- Carries a motor's magnet ring on a ball screw, and passes the screw's thrust to its bearing.
- Datum: the upper face of the bearing's inner ring (10 x 15.5 mm), z up.
- Screw: 10 mm journal, with a collar of 15 mm whose underside is at z = 16. Key 3 x 3 x 10 from z = 4 to 14, standing 1.2 mm proud.
- Magnet ring: bore 26, outside 33.8, from z = 6 to 30, bonded on, pushed up from below.
- A fixed clamping ring with a 22 mm bore reaches up to z = 3.3.
- The motor's lid has a 35 mm bore from z = 34 to 41; dust should stay out there.
- The ball nut, 22 mm across, comes down to z = 23 at the end of its stroke.
- 1.7 N m, 4,200 rpm, 3.5 kN of thrust downward.
- 5 a year.

The nut comes down inside the magnets, so the hub is a cup. Its recess is 23 mm wide, 0.5 mm clear of the nut all round, and goes down to z = 16, where the screw's collar stands on its floor. Between recess and magnet ring a wall of 1.5 mm is left, enough for 1.7 N m.

The thrust runs from the collar down a neck of 15.5 mm, as wide as the bearing's inner ring, so it touches neither seal nor clamping ring. On the collar's seat it makes about 3,500 / 85 = 41 MPa, which 7075 bears well. The keyway is 3 mm wide and 1.4 deep.

The magnet ring slides up a seat of 25.97 mm against a shoulder of 28 mm, which sets its height while the adhesive cures. At the top a rim of 34 mm runs in the lid with a gap of 0.5 mm and keeps coarse dust out.

Turning keeps seat, bore and rim concentric.

The part in build123d (millimetres):

```python
"""Rotor hub. The brief's datum, the upper face of the bearing's inner ring, is at z = 12 here."""

import math
from build123d import *

HOUSING_LOW = -6
STATOR_Z = 20
STACK = 20
MAGNET_RING_BORE = 26
MAGNET_OVERHANG = 2
BEARING_BORE = 10
BEARING_WIDTH = 8
BEARING_LAND = 15.5
BEARING_LOW = HOUSING_LOW + 2
BEARING_TOP = BEARING_LOW + 2 * BEARING_WIDTH
LID_LOW = 46
COLLAR_Z = 28
HUB_RECESS, HUB_TOP, HUB_RIM = 23, 49, 34  # the nut sinks into the hub at the end of its stroke, and the rim runs close in the lid
KEY = 3
KEYWAY = 1.4
MAGNET_LOW, MAGNET_TOP = STATOR_Z - MAGNET_OVERHANG, STATOR_Z + STACK + MAGNET_OVERHANG
HUB = ((BEARING_BORE, BEARING_TOP, 0.3), (BEARING_LAND, BEARING_TOP), (BEARING_LAND, MAGNET_LOW - 1), (MAGNET_RING_BORE - 0.03, MAGNET_LOW - 1, 0.5), (MAGNET_RING_BORE - 0.03, MAGNET_TOP),
       (MAGNET_RING_BORE + 2, MAGNET_TOP), (MAGNET_RING_BORE + 2, LID_LOW), (HUB_RIM, LID_LOW, 0.3), (HUB_RIM, HUB_TOP, 0.3), (HUB_RECESS, HUB_TOP, 0.5), (HUB_RECESS, COLLAR_Z),
       (BEARING_BORE, COLLAR_Z, 0.3))


def corners(section):
    """The radius and z of each corner of a half section, with its chamfers cut."""
    points, out = [(c[0] / 2, c[1]) for c in section], []
    for k, corner in enumerate(section):
        (r, z), size = points[k], corner[2] if len(corner) > 2 else 0
        for r1, z1 in (points[k - 1], points[(k + 1) % len(points)]) if size else ():
            length = math.hypot(r1 - r, z1 - z)
            out.append((r + (r1 - r) * size / length, z + (z1 - z) * size / length))
        if not size:
            out.append((r, z))
    return out


def half_section(section):
    with BuildSketch(Plane.XZ) as sketch:
        Polygon(*corners(section), align=None)
    return sketch.sketch


with BuildPart() as hub:
    revolve(half_section(HUB), Axis.Z)
    Box(BEARING_BORE / 2 + KEYWAY, KEY, COLLAR_Z, align=(Align.MIN, Align.CENTER, Align.MIN), mode=Mode.SUBTRACT)  # keyway DIN 6885

result = hub.part
```
